Two small rotors in a toy's governor each need a fixed axle that also keeps them from sliding off. One design should serve both. Each axle is pushed into a blind hole of 1.98 mm in an ABS bridge. Distances run from the floor of that hole.

- Escape wheel: the hole is tight for 4.2 mm, then opens slightly up to the boss's face at 7.5 mm. The wheel's 2.15 mm bore runs from 7.7 to 15.3 mm. There it meets a recess 4.4 mm across and 1 mm deep. Stay below 17 mm, where other parts turn.
- Anchor: the hole is tight to its mouth at 4.3 mm. The anchor's 2.15 mm bore runs from 4.5 to 15.2 mm, and a cover lies at 16.6 mm.

The wheel's gear pushes sideways with up to 4 N at 15 mm. The wheel turns at 122 rpm, and the anchor swings to and fro. We need 200,000 axles a year.

Stiffness settles the material. The pin stands out about 11 mm from its tight seat, with 4 N near the end. In 2 mm steel that bends it 0.01 mm; acetal would give about 0.8 mm, and the gear would lose its mesh. The stress is 4 × 11 / 0.785 = 56 MPa, and 4 × 11 / 0.673 = 65 MPa if only the 1.9 mm inside the knurl's grooves is counted. Stainless 304 carries either easily.

The shank is 15.5 mm long. Pressed to the floor of its hole, it sets the end float by itself: 0.4 mm in all at the wheel and 0.5 mm at the anchor. The head is 3.8 mm across and 0.7 mm thick, so it fits the wheel's recess, ends at 16.2 mm and clears the anchor's cover.

At this number the pin is headed from wire in one blow, which wastes no metal. A knurl on the seated length grips the ABS, a 0.3 mm bevel starts it in the hole, and the head's edge is rounded. A smooth shank would have only 0.02 mm of press, which can vanish in the tolerance of a moulded hole. So a straight knurl of 24 ridges is rolled on the last 4 mm of the shank. It is 2.1 mm across its crests, which gives them 0.12 mm of press, and it passes the 2.15 mm bores and ends inside both seats.

The part in CadQuery (millimetres):

```python
"""Escape axle."""

import math
import cadquery as cq

AXLE = (2, 15.5, 3.8, 0.7)
KNURL_D, KNURL_L, RIDGES = 2.1, 4, 24  # across the crests, and the length at the end of the shank


def knurl(d):
    """The section of a straight knurl rolled into a shank of d: its grooves are as deep as its ridges are high."""
    radii = (KNURL_D / 2, d - KNURL_D / 2)
    angles = [math.pi * k / RIDGES for k in range(2 * RIDGES)]
    return [(radii[k % 2] * math.cos(a), radii[k % 2] * math.sin(a)) for k, a in enumerate(angles)]


def headed_pin(d, length, head_d, head_t):
    start = KNURL_L - length
    head = cq.Workplane("XY").circle(head_d / 2).extrude(head_t).faces(">Z").edges().fillet(0.25)
    shank = cq.Workplane("XY").circle(d / 2).extrude(start)
    # The bevel is cut from 0.2 over the shank, so that it takes the crests too and measures 0.3 on the shank.
    end = cq.Workplane("XY", origin=(0, 0, start))
    bevelled = end.circle(d / 2 + 0.1).extrude(-KNURL_L).faces("<Z").edges().chamfer(0.4)
    knurled = end.polyline(knurl(d)).close().extrude(-KNURL_L).intersect(bevelled)
    return head.union(shank).union(knurled)


def make_escape_axle():
    """A steel pin for the escape wheel or the anchor, knurled where it sits in the bridge.

    Z = 0 is the underside of the head, and the floor of the hole lies at Z = -15.5.
    """
    return headed_pin(*AXLE)


result = make_escape_axle()
```
